- Left wall of a circuit breaker's switching mechanism; it carries the pivots.
- Datum: mid-plane (x), crossbar axis (y), seat on the moulded base (z).
- Inner face 17.5 mm from the mid-plane. The handle yoke moves 0.2 mm inside it; the base wall is at 20.7 mm.
- Two M3 screws come from behind, 13 mm from the mid-plane, at y = -21 and 27.
- 4 mm pins (y, z): cradle (22.3, 16.4), latch (-18.6, 8.5), cradle stop (-9.2, 32.3). A 4 mm yoke stud is pressed in at (6.4, 18).
- At ON, the yoke's 4 mm cross pin rests on the plate, its centre at (24.9, 26.8).
- The crossbar, 11 mm thick, passes below; its top is at z = 1.5.
- Loads: 204 N at the stud and 195 N at the cradle pin. 120 N on the handle, 68 mm up, lifts each foot with 120 x 68 / 48 / 2 = 85 N.
- 60,000 a year, for 8,000 operations each.

Three pivots and a stop depend on this wall, so their holes are punched in one 1.5 mm sheet of S355, in one progressive die. It is zinc plated.

- **Feet.** The base wall leaves under 2 mm outside the plate, so both feet are bent inward. Each is 9.6 mm wide and has a clinch nut for the screw from behind. The nut's 4.2 mm hole ends 0.9 mm from the start of the bend and would be pulled oval if punched flat, so a cam in the same die pierces it after bending.
- **Foot strength.** 85 N x 5.3 mm / 3.6 mm³ = 125 MPa at the bend, against 355 MPa yield.
- **Lower edge.** Between the feet it is raised to z = 4.5, 3 mm clear of the crossbar.
- **Upper edge.** A straight length at z = 24.8 is the ON stop for the yoke's cross pin. Toward -y the plate rises only to reach the cradle's stop pin.
- **Holes.** Pins get 4.1 mm; the stud gets 3.96 mm for its press fit. 204 N / (4 x 1.5) = 34 MPa of bearing pressure. The webs are at least 2.1 mm, more than the sheet's thickness.

CAD program (CadQuery, mm):

```python
"""Left side plate.

The origin is not the brief's datum: here the crossbar axis is at y = -5 and the seat on the base at z = 34.
So y is the brief's y less 5, and z is the brief's z plus 34."""

import math

import cadquery as cq

LEDGE = 34
YOKE = (1.4, 52)
RESET_PIN = (19.9, 60.8)
CRADLE = (17.3, 50.4)
LATCH = (-23.6, 42.5)
TRIP_SWING = 21
PIN_D = 4
PLATE_X = 17.5
FRAME_T = 1.5
FOOT_X = 13
FOOT_Y = (-26, 22)
HOOK_Z = 52


def turned(point, centre, angle):
    a = math.radians(angle)
    dx, dy = point[0] - centre[0], point[1] - centre[1]
    return (centre[0] + dx * math.cos(a) - dy * math.sin(a),
            centre[1] + dx * math.sin(a) + dy * math.cos(a))


def round_edge(body, centre, radius):
    return body.edges(cq.selectors.NearestToPointSelector(centre)).fillet(radius)


STOP_PIN = turned((-17.8, HOOK_Z + PIN_D / 2), CRADLE, -TRIP_SWING)
NUT_HOLE, NUT_EDGE = 4.2, 4.8  # M3 clinch nuts
FOOT_TOP, TOE_X, FEET = LEDGE + 2 * FRAME_T, FOOT_X - NUT_EDGE, [(y - NUT_EDGE, y + NUT_EDGE) for y in FOOT_Y]
# (y, z) or (y, z, corner radius)
SIDE_PLATE = [(FEET[0][0], FOOT_TOP), (FEET[0][1], FOOT_TOP), (FEET[0][1], 38.5, 0.7), (FEET[1][0], 38.5, 0.7), (FEET[1][0], FOOT_TOP), (FEET[1][1], FOOT_TOP),
              (FEET[1][1], RESET_PIN[1] - PIN_D / 2, 2), (-4, RESET_PIN[1] - PIN_D / 2, 5), (-10.3, 70.5, 3.5), (-17, 70.5, 3.5), (FEET[0][0], 44, 3)]
SIDE_PLATE_HOLES = [(*p, PIN_D + 0.1) for p in (CRADLE, LATCH, STOP_PIN)] + [(*YOKE, PIN_D - 0.04)]
s = -1

inner, outer, toe = s * PLATE_X, s * (PLATE_X + FRAME_T), s * TOE_X

plate = (
    cq.Workplane("YZ", origin=(inner, 0, 0))
    .polyline([c[:2] for c in SIDE_PLATE])
    .close()
    .extrude(outer - inner)
)
for y, z, *radius in SIDE_PLATE:
    if radius:
        plate = round_edge(plate, ((inner + outer) / 2, y, z), radius[0])

for y, (y0, y1) in zip(FOOT_Y, FEET):
    foot = (
        cq.Workplane("XZ", origin=(0, y1, 0))
        .polyline([(toe, LEDGE), (outer, LEDGE), (outer, FOOT_TOP + 0.5), (inner, FOOT_TOP + 0.5),
                   (inner, LEDGE + FRAME_T), (toe, LEDGE + FRAME_T)])
        .close()
        .extrude(y1 - y0)
    )
    foot = round_edge(foot, (outer, y, LEDGE), 2 * FRAME_T)
    foot = round_edge(foot, (inner, y, LEDGE + FRAME_T), FRAME_T)
    nut_hole = cq.Workplane("XY", origin=(s * FOOT_X, y, LEDGE)).circle(NUT_HOLE / 2).extrude(FOOT_TOP - LEDGE)
    plate = plate.union(foot.cut(nut_hole))

for y, z, d in SIDE_PLATE_HOLES:
    plate = plate.cut(cq.Workplane("YZ", origin=(inner, y, z)).circle(d / 2).extrude(outer - inner))

result = plate
```
